A quadcopter's front and rear arms on one side stick out from the body like a V. One tie between them has to stop them swinging toward or away from each other.

- It bolts flat against the underside of both arms, which are 7 mm thick there.
- M3 bolts, from the aircraft's centre: (118.8, ±92.4) and (125.5, ±96.8) mm.
- Each motor, at an arm's outer end, twists with up to 0.9 N m about the vertical. The arm is clamped 120 mm inboard of the bolts.
- The ground is 12 mm below the arms' underside, and nuts stand 4 mm proud under the tie.
- It lies in the propellers' downwash, so keep it narrow.
- 40,000 a year.

The tie works in pull and push along its length. As the arm is clamped at its root, the motor's 0.9 N m puts 1.5 x 0.9 / 0.12 = 11 N across the arm at the bolts, or about 14 N along the tie, since the arm is swept 35.5 degrees. As a strut 185 mm long between bolts, a strip of 8.5 x 2 mm buckles at π² x 71,000 x 5.7 / 185² = about 116 N, so it has ample margin.

I blank it from 2 mm 7075-T6. It needs no bends and takes little of the 12 mm under the arms. The strip is 8.5 mm wide in the middle, which keeps it small in the downwash, and widens to about 16 mm at the ends so that two bolts side by side hold each arm's angle. Both flares are solid. A slot in each would save about 1 g a tie, but on its outer side it would leave a leg only 1.7 mm wide, less than the sheet's 2 mm, which blanking is likely to twist or crack. The holes are 3.2 mm. The two ends mirror each other, so one piece serves both sides of the aircraft.

CAD program (CadQuery, mm):

```python
"""Brace. Its inner edge lies on x = 0, which is 114 mm out from the aircraft's centre."""

import cadquery as cq

PLATE_T = 2
M3_CLEAR = 3.2
BRACE_SCREWS = [(118.8, 92.4), (125.5, 96.8)]


def along(half):
    """A whole outline from its +y half; corners are (x, y, radius)."""
    return half + [(x, -y, r) for x, y, r in reversed(half) if y]


BRACE_X, BRACE_W = 114, 8.5  # its inner edge
BRACE_OUTLINE = along([(0, 93.5, 3), (12, 102.5, 3), (16.3, 97, 4), (BRACE_W, 33, 30)])
BRACE_HOLES = [(x - BRACE_X, side * y) for x, y in BRACE_SCREWS for side in (1, -1)]


brace = cq.Workplane("XY").polyline([(x, y) for x, y, _ in BRACE_OUTLINE]).close().extrude(PLATE_T)
for x, y, r in BRACE_OUTLINE:
    brace = brace.edges(cq.selectors.NearestToPointSelector((x, y, PLATE_T / 2))).fillet(r)

result = (
    brace.faces(">Z")
    .workplane(origin=(0, 0, 0))
    .pushPoints(BRACE_HOLES)
    .hole(M3_CLEAR)
)
```
